Inside the stand of a tape winding machine, a motor driver board of 84 x 48 mm has to be fixed to the inner face of a 5 mm rear wall, and this part joins the two. Measured from the board's centre, the board has holes on 76 x 40 mm and stands on M3 standoffs with 6 mm studs and 0.5 mm washers, while the wall has 4.5 mm holes for M4 x 10 pan-head screws from outside at (−26.5, 9.5) and (16.5, 9.5). Neighbouring parts leave room from −48 to 45 mm across and from −32 to 28 mm in height; the load is only the board's weight, and 200 a year are needed.

The standoffs could be screwed into the wall itself, but then four holes would show outside instead of two. A separate plate also lets the board be built up on the bench and go in as one unit, held by two screws from behind.

The plate is 88 x 52 mm, 2 mm larger than the board on every side, and fits the room given. It is cut by laser from 6061-T6 sheet, then drilled and tapped in a jig.

The threads set its thickness of 6 mm. The M4 screws reach 10 − 5 = 5 mm into it, and the M3 studs 6 − 0.5 = 5.5 mm. Both hold by more than one diameter, and neither comes out at the far side. The corners have a 4 mm radius.

The part in build123d (millimetres):

```python
"""Driver plate."""

from build123d import *

def grid(dx, dy, about=(0, 0)):
    return [(about[0] + i * dx / 2, about[1] + j * dy / 2) for i in (-1, 1) for j in (-1, 1)]


DRIVER_SCREWS = [(-10.5, 84.5), (32.5, 84.5)]
DRIVER_AT = (16, 75)
DRIVER_HOLES = (76, 40)
DRIVER_PLATE = (88, 52)
DRIVER_PLATE_R = 4
DRIVER_PLATE_T = 6
DRIVER_PLATE_SCREWS = [(x - DRIVER_AT[0], z - DRIVER_AT[1]) for x, z in DRIVER_SCREWS]
DOWN = (Align.CENTER, Align.CENTER, Align.MAX)


def level(points, z):
    return [Pos(*p, z) for p in points]


def drill(places, d, depth):
    """Holes that run from each place down its -Z."""
    with Locations(*places):
        Cylinder(d / 2, depth, align=DOWN, mode=Mode.SUBTRACT)


with BuildPart() as plate:
    with BuildSketch():
        RectangleRounded(*DRIVER_PLATE, DRIVER_PLATE_R)
    extrude(amount=DRIVER_PLATE_T)
    drill(level(grid(*DRIVER_HOLES), DRIVER_PLATE_T), 3, DRIVER_PLATE_T)  # M3
    drill(level(DRIVER_PLATE_SCREWS, DRIVER_PLATE_T), 4, DRIVER_PLATE_T)  # M4

result = plate.part
```
